- Holds the lower end of a spring in a prosthetic knee and sets its preload.
- Datum: bottom face of the knee's body, z up its bore.
- Body: M24 × 1 thread, z 42 to 52; plain bore 24.5 mm, z 32 to 42. A sleeve closes the bore at z 52.5.
- Below z 32 a shin tube surrounds the cup, 25 mm inside.
- Spring: 14 mm outside, 7.6 N/mm, up to 200 N; it stands on a 1.5 mm flange, with its end at z 11.3.
- A piston of 17.85 mm above the spring comes down to z 40.2.
- Set from below with a hexagon key; the setting must survive millions of steps.
- The spring's room must breathe. Sweat may come up the tube.
- 400 a year, light.

The spring starts far down inside the shin tube while the thread is above it, so the cup becomes a long pot of 44 mm. Its 17.5 mm tail, 30 mm long, hangs in the tube with room all round. With only 200 N to carry, 6061-T6 is strong enough and turns well.

The top 7 mm carry the thread. One turn moves the spring's seat 1 mm, which is 7.6 N. An O-ring in a groove below the thread is squeezed from 1.5 to 1.25 mm. Its drag keeps the cup from turning, and it keeps sweat that creeps up round the cup off the thread; the vent in the floor stays open to sweat.

The spring's pocket is 14.5 mm. Above it a mouth of 18.6 mm, 12 mm deep, takes the descending piston with 3.4 mm left below. The cup can be raised about 2 mm, until the 24.4 mm land round its O-ring meets the body's thread at z 42. A 6 mm hexagon goes right through the 5 mm floor and serves as both key socket and vent.

The part in CadQuery (millimetres):

```python
"""Adjusting cup. z = 0 is its lower end, 4.8 mm above the bottom face of the knee's body."""

import math

import cadquery as cq

RELIEF_WIDTH, RELIEF_DEPTH = 2, 0.7  # behind the thread, whose pitch is 1
SEAL_BORE = 24.5
SEAL_PLAY = 0.1
CUP_THREAD = 24
PISTON_POCKET = 14.5
CUP_LENGTH, CUP_FLOOR, CUP_TAIL_D, CUP_TAIL_LENGTH, CUP_KEY = 44, 5, 17.5, 30, 6  # only the tail hangs in the shin tube
CUP_MOUTH, CUP_MOUTH_DEPTH, CUP_THREAD_LENGTH, CUP_GROOVE_AT = 18.6, 12, 7, 32.6
GROOVE_DEPTH = 1.25
GROOVE_WIDTH = 2


def hex_socket(key, depth):
    """A hexagon socket from z = 0 downward."""
    return cq.Workplane("XY").polygon(6, key / math.cos(math.pi / 6)).extrude(-depth)


def groove(d, width):
    """A ring centred on z = 0 that cuts a groove down to d."""
    return cq.Workplane("XY").circle(d).circle(d / 2).extrude(width / 2, both=True)


seal_top = CUP_LENGTH - CUP_THREAD_LENGTH - RELIEF_WIDTH

tail = cq.Workplane("XY").circle(CUP_TAIL_D / 2).extrude(CUP_TAIL_LENGTH).faces("<Z").edges().chamfer(RELIEF_DEPTH)
seal = (
    cq.Workplane("XY", origin=(0, 0, CUP_TAIL_LENGTH))
    .circle((SEAL_BORE - SEAL_PLAY) / 2)
    .extrude(seal_top - CUP_TAIL_LENGTH)
    .faces("<Z")
    .edges()
    .chamfer(RELIEF_DEPTH)
)
thread = (
    cq.Workplane("XY", origin=(0, 0, seal_top))
    .circle(CUP_THREAD / 2)
    .extrude(CUP_LENGTH - seal_top)
    .faces(">Z")
    .edges()
    .chamfer(RELIEF_DEPTH)
)

cup = (
    tail.union(seal)
    .union(thread)
    .cut(groove(SEAL_BORE - 2 * GROOVE_DEPTH, GROOVE_WIDTH).translate((0, 0, CUP_GROOVE_AT)))
    .cut(groove(CUP_THREAD - 2 * RELIEF_DEPTH, RELIEF_WIDTH).translate((0, 0, seal_top + RELIEF_WIDTH / 2)))
    .faces(">Z")
    .workplane(origin=(0, 0, CUP_LENGTH))
    .cboreHole(PISTON_POCKET, CUP_MOUTH, CUP_MOUTH_DEPTH, CUP_LENGTH - CUP_FLOOR)
    .cut(hex_socket(CUP_KEY, CUP_LENGTH).translate((0, 0, CUP_LENGTH)))  # right through, so that the spring's room breathes
)

result = cup
```
